This is the left half of a toy dinosaur's saddle, which springs over the body by hand and carries an arm and a 70 g cockpit; 100,000 a year. From the shoulder axis (x rearward, y up, z from the middle), the chest is 22.8 mm in half width at x = 22.5, with 1.8 mm dimples for clipping at (22.5, -4, 22.1) and (108.5, -16, 18.1), and a thigh with a round top of 26 mm radius swings about (74.5, -19). The arm bears at z = 31.5 on a 5.5 mm peg; its washer at z = 26.1 squeezes a 1.5 mm O-ring, and its 3.2 mm stop pin runs at radius 7.2 from 45 to 135 degrees. The cockpit has ledges 26.2 mm apart, topped at (121.5, 49), and a tab from x = 77.8 to 87.2 down to y = 30.4; the right half has 2.75 mm sockets, 2.1 mm deep, at (-0.5, 44), (26.5, 35) and (92.5, 28). A comb of ribs is glued on outside, with 1.8 mm pegs at (11.3, 22) and (23.3, 23).

The saddle must open over the chest and close again, so it is moulded in ABS, 1.8 mm thick and 0.5 mm off the skin. Inside, its lower edge is cut back to 15.5 mm from the middle, which limits the spread to about 7.3 mm a side. Two 45 degree nubs drop 0.6 mm into the dimples.

A hollow barrel, 23 mm across, brings the shoulder out to z = 31.5. In it a sleeve with a 5.75 mm bore ends at 27.3, so the O-ring has 1.2 mm of room and is squeezed by a fifth. A curved slot in the barrel's face takes the stop pin.

Behind, an arch clears the thigh's top by about 3 mm. A column carries a fork, 26 mm wide over both halves, whose barbs snap over the cockpit's ledges, and a notch in the spine takes the tab. Three pegs locate the right half for gluing.

Places far thicker than the 1.8 mm wall would sink and slow the moulding. A collar solid above y = 41 would be about 5 mm through, so its core goes up to a 1.8 mm wall, with only a 2.6 mm web left to carry the peg. If the column's core ended 3 mm lower, the floor between column and fork would be 5 mm thick; the core's top and the fork's underside both lie at y = 30.5, which leaves a 2 mm floor. The column's core has a 2.5 mm chamfer on its upper front corner, or only 0.7 mm would be left just ahead of the fork, where the column's top is lower. Trim raised by 2 mm would be 3.8 mm thick with the wall under it, so the flank's is raised by 1 mm, which makes 2.8 mm; the spine, 3.2 mm thick, sets the cooling time. The right half's designer is asked for the same 1 mm trim and the same fork underside, at y = 30.5, so that the sides match.

The part in build123d (millimetres):

```python
"""Trunk armour left. The shoulder axis, from which the brief measures x and y, lies at SHOULDER here; the directions are the same."""

import math
from functools import cache
from build123d import *

SHOULDER, ARM_SWING = (112.5, 128), 45
DRAFT, SLIGHT = 1.0, 0.6  # on walls; on ribs, posts and holes
PLATE = 1.8  # wall of the armour
AIR = 0.5  # between skin and armour
OVER = AIR + PLATE
SINK = 1.5  # bodies run this far past the parting plane and are trimmed there
TALL = 34  # reaches through any half shell
SEAM, SEAM_DEPTH = 0.8, 0.35  # engraved panel lines and wrinkles
RUN = 0.25
NUB = 1.8  # armour clips on: its walls spring apart, and 45 degree nubs, this wide at the tip, drop into dimples of the skin
DEEP = 0.6
GLUE = 0.15
LEAD = 0.3  # lead-in chamfer
PEG = 2.6
PEG_LENGTH = 3.5
SMALL_PEG = 1.8
JOINT_PEG_LENGTH = 1.9


def section(x, low, high, wide, below, above, sink, straight):
    """Half outline across X: low to high in Y and wide in Z. below, above: 2 is an ellipse, 4 is nearly square."""
    k0, k1 = (8 / 3 * (2 ** (-1 / n) - 0.5) for n in (below, above))
    mid, half, rise = (low + high) / 2, (high - low) / 2, wide + sink
    lean = min(math.tan(math.radians(2 * DRAFT)) * rise, 0.1 * half)
    down, up = min(straight, 0), max(straight, 0)
    lower = shifted([(low, -sink), (low + lean, k0 * rise - sink), (mid - k0 * half, wide)], down)
    upper = shifted([(mid + k1 * half, wide), (high - lean, k1 * rise - sink), (high, -sink)], up)
    flat, knots = ([(mid + down + k0 * half, wide), (mid + up - k1 * half, wide)], [1 / 3, 1 / 3, 2 / 3, 2 / 3]) if straight else ([], [0.5, 0.5])
    arch = Edge.make_bspline([(x, y, z) for y, z in lower + flat + upper], [0, 0, 0, 0, *knots, 1, 1, 1, 1], 3)
    return Wire([arch, Edge.make_line((x, high + up, -sink), (x, low + down, -sink))])


def domed(row, depth, keep):
    """Rows that close an end over depth; keep is the share of the height that stays at the tip."""
    x, low, high, wide, *full = row
    mid, half = (low + high) / 2, (high - low) / 2
    return [(x + depth * (1 - math.sqrt(1 - f * f)), mid - half * (keep + (1 - keep) * f), mid + half * (keep + (1 - keep) * f), wide * f, *full)
            for f in (0.1, 0.25, 0.4, 0.55, 0.7, 0.82, 0.92, 1)]


def evened(rows, count):
    """Rows at even steps on curves that pass through the given ones without overshooting."""
    steps = [math.hypot(b[0] - a[0], max(abs(v - u) for u, v in zip(a[1:4], b[1:4]))) for a, b in zip(rows, rows[1:])]
    rates = [[(v - u) / h for u, v in zip(a, b)] for a, b, h in zip(rows, rows[1:], steps)]
    slopes = [rates[0], *([2 * p * q / (p + q) if p * q > 0 else 0 for p, q in zip(a, b)] for a, b in zip(rates, rates[1:])), rates[-1]]
    out = []
    for i in range(count):
        s, k = i * sum(steps) / (count - 1), 0
        while k < len(steps) - 1 and s > steps[k]:
            s, k = s - steps[k], k + 1
        t, h = s / steps[k], steps[k]
        out.append([(1 + 2 * t) * (1 - t) ** 2 * a + t * (1 - t) ** 2 * h * p + t * t * (3 - 2 * t) * b + t * t * (t - 1) * h * q for a, b, p,
                    q in zip(rows[k], rows[k + 1], slopes[k], slopes[k + 1])])
    return out


class Form:
    """A sculpted half body: rows of (place, low, high, half width, fullness below, fullness above).

    start, end: (depth, keep) rounds that end. upright: the rows follow each other in Y, and low and high are in X.
    straight: the flank runs on at full width by so much past its middle, upward or, if negative, downward; armour slides on from the other side."""

    def __init__(self, rows, start=None, end=None, upright=False, count=18, straight=0):
        self.rows, self.start, self.end, self.upright, self.count, self.straight = rows, start, end, upright, count, straight

    @cache
    def __call__(self, grow=0.0):
        """The solid, grown or shrunk all round."""
        rows = []
        for k, row in enumerate(self.rows):
            a, b = self.rows[max(k - 1, 0)], self.rows[min(k + 1, len(self.rows) - 1)]
            low, high, wide = (grow * math.hypot(1, (b[i] - a[i]) / (b[0] - a[0])) for i in (1, 2, 3))
            rows.append((row[0], row[1] - low, row[2] + high, row[3] + wide, row[4], row[-1]))
        for way, how in ((1, self.start), (-1, self.end)):
            first, *rest = rows[::way]
            first = (first[0] - way * grow * (1 if how else -0.1), *first[1:])
            rows = ((domed(first, way * (how[0] + grow), how[1]) if how else [first]) + rest)[::way]
        solid = Solid.make_loft([section(*row, SINK - 0.17 * grow, self.straight) for row in evened(rows, self.count)])
        return solid.mirror(Plane(origin=(0, 0, 0), z_dir=(1, -1, 0))) if self.upright else solid


def sides(points, z=0.0, inset=0.0):
    """The edges round corners (x, y) or (x, y, radius), moved inward by inset."""
    spots = [Vector(p[0], p[1], z) for p in points]
    turn = math.copysign(1, sum(a.X * b.Y - b.X * a.Y for a, b in zip(spots, spots[1:] + spots[:1])))
    corners = []
    for k, p in enumerate(spots):
        u, v = (p - spots[k - 1]).normalized(), (spots[(k + 1) % len(spots)] - p).normalized()
        p = p + Vector(-u.Y - v.Y, u.X + v.X) * (turn * inset / (1 + u.dot(v)))
        if len(points[k]) == 2:
            corners.append([p])
            continue
        radius, half = points[k][2] - inset * turn * math.copysign(1, u.cross(v).Z), math.acos(u.dot(v)) / 2
        corners.append([p - u * radius * math.tan(half), p + (v - u).normalized() * radius * (1 / math.cos(half) - 1), p + v * radius * math.tan(half)])
    edges = []
    for corner, following in zip(corners, corners[1:] + corners[:1]):
        edges += [Edge.make_three_point_arc(*corner)] if len(corner) == 3 else []
        edges.append(Edge.make_line(corner[-1], following[0]))
    return edges


def outline(points, z=0.0, inset=0.0):
    """The flat face within those corners, looking up."""
    face = Face(Wire(sides(points, z, inset)))
    return face if face.normal_at().Z > 0 else -face


def prism(points, z0=-3.0, z1=TALL, draft=DRAFT, inset=0.0):
    """The outline at z0, narrowing by draft toward z1."""
    if not draft:
        return Solid.extrude(outline(points, z0, inset), (0, 0, z1 - z0))
    ends = (z0, inset), (z1, inset + abs(z1 - z0) * math.tan(math.radians(draft)))
    faces = [outline(points, *end) for end in ends]
    for a, b in zip(*(sides(points, *end) for end in ends)):
        if a.geom_type == GeomType.LINE:
            faces.append(Face(Wire.make_polygon([a @ 0, a @ 1, b @ 1, b @ 0])))
        else:
            faces.append(Face.revolve(Edge.make_line(a @ 0, b @ 0), math.degrees(a.length / a.radius), Axis(a.arc_center, (a % 0).cross(a % 0.5))))
    return Solid(Shell(faces))


def post(at, d, z0, z1, draft=DRAFT):
    """A round of diameter d at z0, narrowing by draft toward z1."""
    plane = Plane((*at, z0), x_dir=(0.6, 0.8, 0), z_dir=(0, 0, math.copysign(1, z1 - z0)))
    length = abs(z1 - z0)
    return Solid.make_cone(d / 2, d / 2 - length * math.tan(math.radians(draft)), length, plane) if draft else Solid.make_cylinder(d / 2, length, plane)


def band(points, width):
    """The outline of a strip along a line of points."""
    spots, left, right = [Vector(*p) for p in points], [], []
    for k, p in enumerate(spots):
        u = (p - spots[k - 1] if k else spots[1] - p).normalized()
        v = (spots[k + 1] - p).normalized() if k + 1 < len(spots) else u
        side = Vector(-u.Y - v.Y, u.X + v.X) * (width / 2 / (1 + u.dot(v)))
        left.append(((p + side).X, (p + side).Y))
        right.append(((p - side).X, (p - side).Y))
    return left + right[::-1]


def turned(at, profile):
    """A solid of revolution about Z through at, from corners (radius, z)."""
    plane = Plane((*at, 0), x_dir=(0.6, 0.8, 0), z_dir=(0.8, -0.6, 0))
    return Solid.revolve(Face(Wire.make_polygon([plane.from_local_coords(p) for p in profile])), 360, Axis((*at, 0), (0, 0, 1)))


def pin(at, d, z0, z1, draft=0.0):
    """A round from z0 to z1, where it is d across and has a lead-in."""
    root = d / 2 + abs(z1 - z0) * math.tan(math.radians(draft))
    return turned(at, [(0, z0), (root, z0), (d / 2, z1 - math.copysign(LEAD, z1 - z0)), (d / 2 - LEAD, z1), (0, z1)])


def bore(at, d, z0, z1, draft=SLIGHT):
    """A hole that opens at z0 with a lead-in and ends at z1, where it is d across. A shallow one has no draft."""
    way, depth = math.copysign(1, z1 - z0), abs(z1 - z0)
    mouth = d / 2 + (depth * math.tan(math.radians(draft)) if depth > 3 else 0)
    return turned(at, [(0, z0 - way * 0.2), (mouth + LEAD + 0.2, z0 - way * 0.2), (mouth, z0 + way * LEAD), (d / 2, z1), (0, z1)])


def arc_slot(centre, radius, start, end, width, z0, z1):
    """The way of a stop pin, between two angles."""
    path = Edge.make_three_point_arc(*((*polar(centre, radius, angle), z0) for angle in (start, (start + end) / 2, end)))
    return Solid.extrude(Face(Wire([path]).offset_2d(width / 2)), (0, 0, z1 - z0))


def spigots(spots, d=PEG, length=PEG_LENGTH):
    return [pin(at, d, 0.8, -length) for at in spots]


def nubs(places):
    """The nubs inside a piece of armour. places: the level of the skin and the depth, by place."""
    root = NUB / 2 + 1.3
    return [turned(at, [(0, z - depth), (NUB / 2, z - depth), (root, z - depth + 1.3), (root + (TALL - z) * math.tan(math.radians(DRAFT)), TALL), (0, TALL)])
            for at, (z, depth) in places.items()]


def box(x0, x1, y0, y1):
    return [(x0, y0), (x1, y0), (x1, y1), (x0, y1)]


def shifted(points, dx, dy=0):
    return [(x + dx, y + dy, *rest) for x, y, *rest in points]


def polar(centre, radius, angle):
    return (centre[0] + radius * math.cos(math.radians(angle)), centre[1] + radius * math.sin(math.radians(angle)))


def relief(form, grow, outlines, rounds=(), draft=0.0):
    """Raised plates that follow a form: what lies within the outlines and rounds (centre, diameter), out to the grown form."""
    stamps = [prism(points, draft=draft) for points in outlines] + [post(at, d, -3, TALL, draft) for at, d in rounds]
    return form(grow).intersect(Compound(stamps)).solids()


def engraving(form, grow, lines=(), panels=(), rings=()):
    """Seams along lines and rings (centre, diameter), and sunk panels, cut SEAM_DEPTH into the grown form."""
    stamps = [prism(points, draft=0) for points in [*(band(line, SEAM) for line in lines), *panels]]
    stamps += [turned(at, box(d / 2 - SEAM / 2, d / 2 + SEAM / 2, -3, TALL)) for at, d in rings]
    return Compound(stamps).cut(form(grow - SEAM_DEPTH)).solids()


@cache
def shell(skin, room, level=0.0):
    """Skin less room, trimmed at the parting plane."""
    with BuildPart() as half:
        add(skin)
        add(room, mode=Mode.SUBTRACT)
        split(bisect_by=Plane.XY.offset(level))
    return half.part


TRUNK = Form([(89, 121, 158, 16.8, 2.5, 2.8), (97, 111.5, 160, 18.6, 2.4, 2.8), (108, 102, 160.5, 20.4, 2.4, 2.7), (120, 96.5, 160.5, 22, 2.5, 2.6),
              (135, 88.5, 160, 22.8, 2.6, 2.5), (150, 81, 159, 21.4, 2.9, 2.5),
              (168, 75.5, 157.5, 20.2, 3.2, 2.6), (190, 72.5, 155, 20.2, 3.2, 2.7), (208, 75, 150, 20, 3.2, 2.7), (222, 82.5, 142, 18.6, 2.8, 2.7),
              (240, 85, 131.5, 16.4, 2.6, 2.6)], count=20)
ARMOUR_NUBS = {(135, 124): (22.7, DEEP), (221, 112): (18.7, DEEP)}
ARMOUR_OUTLINE = [(104, 190), (103, 163), (100.5, 151), (99, 143), (95.5, 133), (93.8, 127), (94, 120), (99, 114), (110, 106.5), (118, 103.5), (128, 100), (135, 93),
                  (142, 90.5), (147, 97), (151, 107), (158.3, 116),
                  (164, 137.8, 22), (215.8, 137.8, 26), (215.8, 101), (222, 96), (229, 95), (235, 102), (236.5, 112), (237, 133), (245, 160), (245, 190)]
SKIRT, SKIRT_MOUTH = box(85, 150, 80, 130), 15.5  # inside, the saddle's lower edge is cut back to this half width, so that it springs over the chest
COLLAR = Form([(102, 140, 176.3, 15, 2, 1.7), (118, 140, 176, 14, 2, 1.7), (121, 140, 175, 13.5, 2, 1.7)], count=6)
COLLAR_OUTLINE = [(102.5, 158), (106.5, 178), (117.8, 178), (119.5, 158)]
SPINE = [(118, 158), (119, 165), (157, 165), (157.5, 160.2), (190, 160.2), (190, 158), (200, 158), (200, 160.2), (221, 160.2), (221, 140), (190, 150), (160, 155)]
SPINE_WIDTH, SPINE_FINS = 3.2, [[(x - 13, 163), (x - 11, 167), (x, 169.8), (x + 0.3, 168.8), (x - 3, 163)] for x in (132.5, 143, 154)]
COLUMN, COLUMN_WIDTH = [(219, 138), (219, 159), (236, 161), (234.5, 136), (237, 133), (232, 128)], 7.5
FORK, FORK_WIDTH, FORK_FLOOR = [(221.5, 158.5), (221.5, 165), (229.5, 181), (238, 181), (240.5, 177), (240.5, 165), (234.8, 158.5)], 13, 160.5
CATCH, CATCH_PLAY, CATCH_AT = 0.8, 0.1, (234, 176.8)  # the fork's barbs, which hold the pod
ARMOUR_JOINT = [(112, 172), (139, 163), (205, 156)]
BARREL, BARREL_END, ARM_PEG, ARM_SLEEVE = 23, 31.5, 5.5, 27.3  # an arm turns in the barrel and comes off with the armour
ARM_STOP, ARM_STOP_RADIUS = 3.2, 7.2  # a pin on the arm runs in a curved slot of the barrel
CHEST_PLATES = [[(101.5, 150), (104, 161), (117, 161), (116, 152), (110, 150)], [(95.5, 120), (96, 128), (101, 123), (104, 116), (115, 112), (112, 108)],
                [(150, 151), (152, 158), (172, 157), (169, 154.5)], [(209, 139), (213, 144), (219, 138), (217, 129)],
                [(218.5, 128), (220.5, 137), (226, 131), (222.5, 116), (219, 119)],
                [(224, 115), (227.5, 130), (235, 122), (234.5, 116), (230, 113)]]
FLANK_PANEL = [(141.5, 111), (141.5, 129), (148.5, 140.5), (166, 147), (160, 137), (153, 124), (151.5, 112), (146, 109.5)]
FLANK_TRIM = [(124, 130), (138, 133), (148, 147.5), (168, 152.8), (166.5, 148), (148, 141.3), (140.8, 129.5), (140.5, 112), (139, 106), (136, 107), (137, 113),
              (137, 126.3), (134.5, 126.3), (134.3, 109), (131, 109.5), (131, 126), (128.7, 126), (128.7, 112),
              (125.3, 112), (125.5, 126)]
RIB_PANEL = [(117.5, 144), (117, 153), (145, 155), (141, 147), (133, 141), (123, 140)]
ARMOUR_SEAMS = [[(101, 139), (104, 143), (114, 145.5)], [(120, 111), (130, 103.5), (137, 96), (143, 103)], [(219, 111), (234, 109)],
                [(102, 144.5), (105, 146.3), (114.5, 148.3)], *([(x, 150.5), (x + 2, 154.5)] for x in range(176, 191, 3))]
RIB_GRILLE = [[(120.5, 142.6), (133, 142.6)], [(118.7, 145), (136.5, 145)], [(118.5, 147.4), (139.5, 147.4)]]
FLANK_SEAMS = [*([(143, y), (150.3, y + 1)] for y in (115, 120, 125)), [(145, 130), (153.5, 131.5)], [(148.3, 135.3), (157.5, 137.3)]]
COLLAR_ZIGZAG = [(106.5 + 2.4 * k, 165 + 3 * (k % 2)) for k in range(5)]
COLUMN_RIBS = [box(x - 0.7, x + 0.7, 141, 156.5) for x in (223.5, 231)]
RIB_PEGS = [(123.8, 150), (135.8, 151)]


@cache
def armour_skin():
    x, y = CATCH_AT
    with BuildPart() as skin:
        add(TRUNK(OVER))
        add(engraving(TRUNK, OVER, ARMOUR_SEAMS, [RIB_PANEL]), mode=Mode.SUBTRACT)
        add(engraving(TRUNK, OVER - SEAM_DEPTH, RIB_GRILLE), mode=Mode.SUBTRACT)
        add(relief(TRUNK, OVER + 0.7, [*CHEST_PLATES, FLANK_PANEL], [((228, 102), 10)]))
        add(engraving(TRUNK, OVER + 0.7, FLANK_SEAMS), mode=Mode.SUBTRACT)
        add(relief(TRUNK, OVER + 1, [FLANK_TRIM], [((228, 102), 5)], SLIGHT))
        add(COLLAR() & prism(COLLAR_OUTLINE))
        add(engraving(COLLAR, 0, [COLLAR_ZIGZAG]), mode=Mode.SUBTRACT)
        add([prism(SPINE, -1, SPINE_WIDTH, 3), prism(COLUMN, -1.2, COLUMN_WIDTH), prism(FORK, -1.4, FORK_WIDTH)])
        add([prism(fin, -0.8, SPINE_WIDTH - 0.8, 6) for fin in SPINE_FINS] + [prism(strip, COLUMN_WIDTH - 0.5, COLUMN_WIDTH + 0.6, 10) for strip in COLUMN_RIBS])
        add(prism(box(x - 3, x + 3, y, y + 3), FORK_WIDTH - 0.2, FORK_WIDTH + CATCH_PLAY + CATCH, 45))
        add([prism(box(237.5, 240, level, level + 1.2), 12, FORK_WIDTH + 0.2, 0) for level in (167, 170, 173)])
        add(turned(SHOULDER, [(0, 16), (BARREL / 2 + 3, 16), (BARREL / 2 + 1.5, 24), (BARREL / 2, 26.5), (BARREL / 2 - 0.2, BARREL_END - 1),
                              (BARREL / 2 - 1.2, BARREL_END), (0, BARREL_END)]))
        add(prism(ARMOUR_OUTLINE), mode=Mode.INTERSECT)
        add(arc_slot(SHOULDER, ARM_STOP_RADIUS, 90 - ARM_SWING, 90 + ARM_SWING, ARM_STOP + RUN, BARREL_END - PLATE - 0.5, TALL), mode=Mode.SUBTRACT)
        add([bore(SHOULDER, ARM_PEG + RUN, BARREL_END, ARM_SLEEVE - 0.5)] + [post(at, SMALL_PEG + GLUE, 10, TALL, 0) for at in RIB_PEGS], mode=Mode.SUBTRACT)
    return skin.part


@cache
def armour_room():
    with BuildPart() as room:
        add(TRUNK(AIR))
        add(prism(SKIRT, -3, SKIRT_MOUTH, 5))
        add(COLLAR(-PLATE) & prism([(105, 157), (108.5, 178), (115.4, 178), (117.5, 157)]))
        add(prism(shifted(box(-PEG / 2, PEG / 2, -2, 6), *ARMOUR_JOINT[0]), draft=-SLIGHT), mode=Mode.SUBTRACT)  # a web carries the collar's peg
        # chamfered in front, where the column's top is lower than the fork's floor
        add(prism([(220.7, 136), (220.7, 156), (223.2, 158.5), (233.5, 158.5), (232.7, 130)], -2, COLUMN_WIDTH - PLATE))
        add(prism(box(221.3, 246, FORK_FLOOR, 186), -2.5, FORK_WIDTH - PLATE))
        add(turned(SHOULDER, [(0, 14), (BARREL / 2 + 1.4, 14), (BARREL / 2 - 0.1, 23.5), (BARREL / 2 - PLATE, 26), (BARREL / 2 - PLATE - 0.2, BARREL_END - PLATE),
                              (4.4, BARREL_END - PLATE), (4.3, ARM_SLEEVE), (0, ARM_SLEEVE)]))
        add(nubs(ARMOUR_NUBS), mode=Mode.SUBTRACT)
    return room.part


with BuildPart() as part:
    add(shell(armour_skin(), armour_room()))
    add(spigots(ARMOUR_JOINT, PEG, JOINT_PEG_LENGTH))

result = part.part
```
